In the jack that lifts a mower deck, this part takes its drive from a steel worm of one start, module 2.5 and 19.5 mm pitch diameter, whose axis passes 40 mm from its own, and it moves a Tr26 x 5 steel screw that cannot turn. From the worm's level, two 35 x 62 x 18 taper roller bearings have their outer ends at 34 mm above and below, and the housing leaves a 72 mm bore between them. The worm runs at 2,900 rpm and the screw must move at 10 mm/s against up to 1,650 N, in grease and with no power to hold it at rest; make it for 400 jacks a year.

10 mm/s on a 5 mm lead is 120 rpm, so the ratio is 24. The centre distance agrees: 40 mm less the worm's 9.75 mm leaves a 30.25 mm pitch radius, which is 24 teeth.

Wheel and nut are one piece, which saves a joint that would carry all the torque. Both its teeth and its thread slide on steel, so it is phosphor bronze, turned, threaded and hobbed.

The full thread is 33.5 mm long, or 6.7 turns. Its flanks offer about 1,240 mm², so 1,650 N presses with 1.3 MPa, low enough for slow wear. Chamfers of 45° at both ends leave no feather edge.

Hubs of 35 mm carry the bearings against shoulders 16 mm from the middle. The rim is 18 mm wide and 65.5 mm across its tips, so it passes down the housing's bore.

CAD program (build123d, mm):

```python
"""Worm wheel. The wheel is also the lift screw's nut."""

import math
from build123d import *

SIDES = (-1, 1)  # the two flanks of a tooth


def polar(r, angle, *z):
    return (r * math.cos(math.radians(angle)), r * math.sin(math.radians(angle)), *z)


TAPER = (35, 62, 18)
MODULE, TEETH, WORM_D, WHEEL_W, BACKLASH = 2.5, 24, 19.5, 18, 0.25
HELIX = math.degrees(math.asin(MODULE / WORM_D))
WORM_LEAD = math.pi * MODULE / math.cos(math.radians(HELIX))
WHEEL_R = WORM_LEAD * TEETH / math.pi / 2
WHEEL_HUB, WHEEL_SHOULDER, NUT_HALF = 33, 16, 20
SCREW_D = 26
SCREW_LEAD = 5
NUT_BORE = 21
NUT_ROOT = 26.5


def face_of(points, radius=0):
    """A flat face inside these corners."""
    face = Face(Wire.make_polygon([Vector(*p) for p in points]))
    face = face if face.normal_at().Z > 0 else -face
    return face.fillet_2d(radius, face.vertices()) if radius else face


def half_section(outline):
    """The (radius, z) outline of a round piece, to be revolved."""
    return Plane.XZ * face_of(outline)


def helical_groove(section, lead, turns):
    """Turns of a right-hand groove of this (radius, z) section; it passes +x at the section's own z."""
    one = Solid.sweep(half_section(section), Wire([Edge.make_helix(lead, lead, section[0][0])]), is_frenet=True)
    return [Pos(0, 0, lead * k) * one for k in turns]


def groove_section(root, crest, pitch_r, width, flank):
    """A thread's groove: width at pitch_r, flanks at this angle."""
    half = lambda r: width / 2 + math.copysign(1, crest - root) * (r - pitch_r) * math.tan(math.radians(flank))
    return [(root, -half(root)), (crest, -half(crest)), (crest, half(crest)), (root, half(root))]


WHEEL_HALF = [(TAPER[0] / 2 - 0.6, WHEEL_HUB), (TAPER[0] / 2 + 0.01, WHEEL_HUB - 1), (TAPER[0] / 2 + 0.01, WHEEL_SHOULDER), (21.5, WHEEL_SHOULDER), (21.5, WHEEL_W / 2), (WHEEL_R + MODULE, WHEEL_W / 2)]
NUT_MOUTH_R = NUT_ROOT / 2 + 0.5
NUT_MOUTH = [(NUT_MOUTH_R, WHEEL_HUB), (NUT_MOUTH_R, NUT_HALF), (NUT_BORE / 2, NUT_HALF - (NUT_MOUTH_R - NUT_BORE / 2))]  # the thread starts from a chamfer of 45 degrees
THREAD_PITCH_R = (SCREW_D - SCREW_LEAD / 2) / 2
NUT_GROOVE = groove_section(NUT_ROOT / 2, NUT_BORE / 2 - 0.3, THREAD_PITCH_R, SCREW_LEAD / 2 + 0.1, 15)


def wheel_teeth():
    """The wheel's section: involute teeth, one of them on +x."""
    pressure = math.atan(math.tan(math.radians(20)) / math.cos(math.radians(HELIX)))
    base, root, tip = WHEEL_R * math.cos(pressure), WHEEL_R - 1.25 * MODULE, WHEEL_R + MODULE + 0.2
    involute = lambda r: math.tan(a := math.acos(min(base / r, 1))) - a
    half = lambda r: math.degrees((WORM_LEAD / 2 - BACKLASH) / 2 / WHEEL_R + involute(WHEEL_R) - involute(r))
    radii, edges = [base + (tip - base) * f for f in (0, 0.1, 0.35, 0.65, 1)], []
    for k in range(TEETH):
        a = 360 / TEETH * k
        rise, fall = ([polar(r, a + s * half(r)) for r in radii] for s in SIDES)
        foot = [polar(root, a - half(base)), polar(root, a + half(base)), polar(root, a + 360 / TEETH - half(base))]
        edges += [Edge.make_line(foot[0], rise[0]), Edge.make_spline([Vector(p) for p in rise]), Edge.make_line(rise[-1], fall[-1]),
                  Edge.make_spline([Vector(p) for p in fall[::-1]]), Edge.make_line(fall[0], foot[1]), Edge.make_line(foot[1], foot[2])]
    return Face(Wire(edges))


twist = math.degrees(WHEEL_W * math.tan(math.radians(HELIX)) / WHEEL_R)
rim = Solid.extrude_linear_with_rotation(Pos(0, 0, -WHEEL_W / 2) * Rot(0, 0, -twist / 2) * wheel_teeth(), (0, 0, 0), (0, 0, WHEEL_W), twist)
hub = NUT_MOUTH[::-1] + WHEEL_HALF[:-2]
with BuildPart() as wheel:
    revolve(half_section(hub + [(r, -z) for r, z in hub[::-1]]), Axis.Z)
    turns = range(-NUT_HALF // SCREW_LEAD - 1, NUT_HALF // SCREW_LEAD + 1)
    add(helical_groove(NUT_GROOVE, SCREW_LEAD, turns), mode=Mode.SUBTRACT)
    add((rim & Solid.make_cylinder(WHEEL_R + MODULE, 2 * WHEEL_W, Plane.XY.offset(-WHEEL_W))) - Solid.make_cylinder(20, 2 * WHEEL_W, Plane.XY.offset(-WHEEL_W)))

result = wheel.part
```
